Users of a walking frame press their knees into a foam pad, and this part is the skin round that pad. The foam is a U open to the rear; from the middle of its front it is 136 mm wide outside, 121 mm deep, 158 mm high and 10 mm thick, with 46 mm outer corner radii. A steel block, 40 mm wide and 22 mm high, stands out of the front at mid-height. Flat panels close the top and bottom edges, and a calf strap 100 mm high is attached to one side. The skin touches clothing or bare legs for an hour at a time and takes the strap's pull. 400 are needed each year.

The pad has the same section over its whole height, so one straight band can go round the outside, the rear ends and the inside. I cut it from 1 mm velour, which is soft on the skin and takes stitching for the strap. It is 158 mm high, like the foam, and the edge panels are sewn to it above and below.

The band is closed after it has been wrapped, because the foam is already on its steel. Its only joint lies on one side, 20 mm from the rear end, away from the face that the knee presses on. Round the rear ends I leave 2.5 mm beyond the foam, so that the cloth can turn with a 4 mm radius and doesn't crush the edge.

In front a window of 42 × 24 mm clears the steel block by 1 mm all round. Seam allowances are folded inside.

The part in OpenSCAD (millimetres):

```openscad
// Knee cover, built from the middle of the foam's front at its lower edge: x is rearward, z up.

$fn = 180;
eps = 0.01;

CLOTH = 1;
SEAM = 0.5;
ARM_SLEEVE_W = 22;
ARM_SLEEVE_L = 40;
KNEE_W = 136;      // foam's width
KNEE_DEPTH = 124;  // depth to the middle of the cloth behind the foam
KNEE_R = 46;       // foam's outer radius
KNEE_H = 160;      // height over the edge panels
KNEE_FOAM = 10;    // foam's thickness
END_R = 4;         // radius of the cloth's middle at the foam's ends

// The area within a layer of the pad that lies inset under the outside of the foam.
module knee_area(inset, depth) {
    hull() {
        for (side = [-1, 1])
            translate([KNEE_R, side * (KNEE_W / 2 - KNEE_R)])
                circle(r = KNEE_R - inset);
        translate([KNEE_R, inset - KNEE_W / 2])
            square([depth - KNEE_R, KNEE_W - 2 * inset]);
    }
}

// The foam's section with rounded ends, grown on all sides.
module foam(grow = 0) {
    depth = KNEE_DEPTH - CLOTH / 2 + grow;
    r = END_R - CLOTH / 2 + grow;
    offset(r = r) offset(delta = -r)
        difference() {
            knee_area(-grow, depth);
            knee_area(KNEE_FOAM + grow, depth + 1);
        }
}

// Round the outside, the ends and the inside of the foam, with the seam on one side.
module knee_cover_band() {
    difference() {
        foam(CLOTH);
        foam();
        translate([KNEE_DEPTH - 20, KNEE_W / 2 - eps])
            square([SEAM, CLOTH + 2 * eps]);
    }
}

difference() {
    linear_extrude(height = KNEE_H - 2 * CLOTH)
        knee_cover_band();
    translate([0, 0, KNEE_H / 2 - CLOTH])
        cube([KNEE_FOAM, ARM_SLEEVE_L + 2, ARM_SLEEVE_W + 2], center = true);
}
```
